A plastic cargo tank, 930 mm in radius and lying on its side, is held down by one latch on each flank. This part spreads the latch's pull from its bracket into two straps, so that the soft shell doesn't carry it. Positions: along the tank from its middle, and in degrees below horizontal.

- Bracket: two upright plates at ±100 mm, from 27° to 51°, welded on; below this part they stand 3 mm off the shell, in a notch of the cradle. Beside each, at ±115.5 mm, a 3 mm strip is held by five M5 screws from 28.5° to 38.5°, 2.5° apart. Nothing can be reached behind.
- Straps: 3 mm aluminium, welded on. Their feet lie over this part from ±135 to ±290 mm, and end at 25.4°.
- Pull: 6 kN downward along the skin at 38°, 43 mm out from it.
- The tank's cradle bears on the shell from 46° down.
- Outdoors; four a year.

The pull runs along the skin, so a thin sheet lying on the shell can carry it in tension: 6 kN over the narrowest 410 × 3 mm is 5 MPa. What matters more is the 43 mm offset, which makes 260 N m and tries to roll the bracket into the plastic. The plate is therefore about 307 mm high, which brings the roll's own push at the lower edge down to some 0.85 kN. The sheet also leads the pull round the shell, from 38° to its upper edge at 22°. With that the shell has to bear 6 kN × 0.28 = 1.7 kN in all, most of it near the lower edge.

It reaches from 22° to 41°. That gives the straps a 55 mm overlap for their welds and stays clear of the cradle. The outline widens from 410 mm below to 770 mm above, toward the straps.

I laser it from 3 mm 5052-H32, which welds well and matches the straps, and roll it to the shell's radius. Ten M5 threads are tapped into the sheet itself, since no nut can go behind it.

CAD program (CadQuery, mm):

```python
"""Gusset."""

import math
import cadquery as cq


def sin(degrees):
    return math.sin(math.radians(degrees))


def cos(degrees):
    return math.cos(math.radians(degrees))


def polar(radius, degrees):
    return radius * cos(degrees), radius * sin(degrees)


def both(size):
    return -size, size


TANK_R = 930
TANK_HALF = 1080
BAND_T = 3
GUSSET_ANGLES, GUSSET_HALF = (-22, -41), (385, 205)
CHEEK_X = 100
CHEEK_T = 6
CHEEK_FLANGE = 25
POCKET_SCREWS = (-28.5, -31, -33.5, -36, -38.5)


def radial_plane(angle):
    """A plane through the tank's axis, facing out at an angle."""
    return cq.Plane(origin=(0, 0, 0), xDir=(1, 0, 0), normal=(0, *polar(1, angle)))


def skin_patch(radius, corners, angle):
    """The part of a cylinder about x that lies behind an outline, seen from that angle."""
    tank = cq.Workplane("YZ").circle(radius).extrude(TANK_HALF, both=True)
    return (
        cq.Workplane(radial_plane(angle))
        .polyline(corners)
        .close()
        .extrude(1.2 * radius)
        .intersect(tank)
        .faces("%CYLINDER")
        .val()
    )


def flange_places():
    return both(CHEEK_X + (CHEEK_T + CHEEK_FLANGE) / 2)


rise = TANK_R * sin((GUSSET_ANGLES[0] - GUSSET_ANGLES[1]) / 2)
# seen from outside, the plane's y runs towards the lower edge or the upper one
up = 1 if radial_plane(sum(GUSSET_ANGLES) / 2).yDir.z > 0 else -1
corners = [
    (GUSSET_HALF[1], -rise * up),
    (GUSSET_HALF[0], rise * up),
    (-GUSSET_HALF[0], rise * up),
    (-GUSSET_HALF[1], -rise * up),
]
skin = skin_patch(TANK_R, corners, sum(GUSSET_ANGLES) / 2)
gusset = cq.Workplane(obj=skin.thicken(BAND_T))

for angle in POCKET_SCREWS:
    screws = (
        cq.Workplane(radial_plane(angle))
        .workplane(offset=TANK_R - 1)
        .pushPoints([(x, 0) for x in flange_places()])
        .circle(5 / 2)
        .extrude(BAND_T + 2)
    )
    gusset = gusset.cut(screws)

result = gusset
```
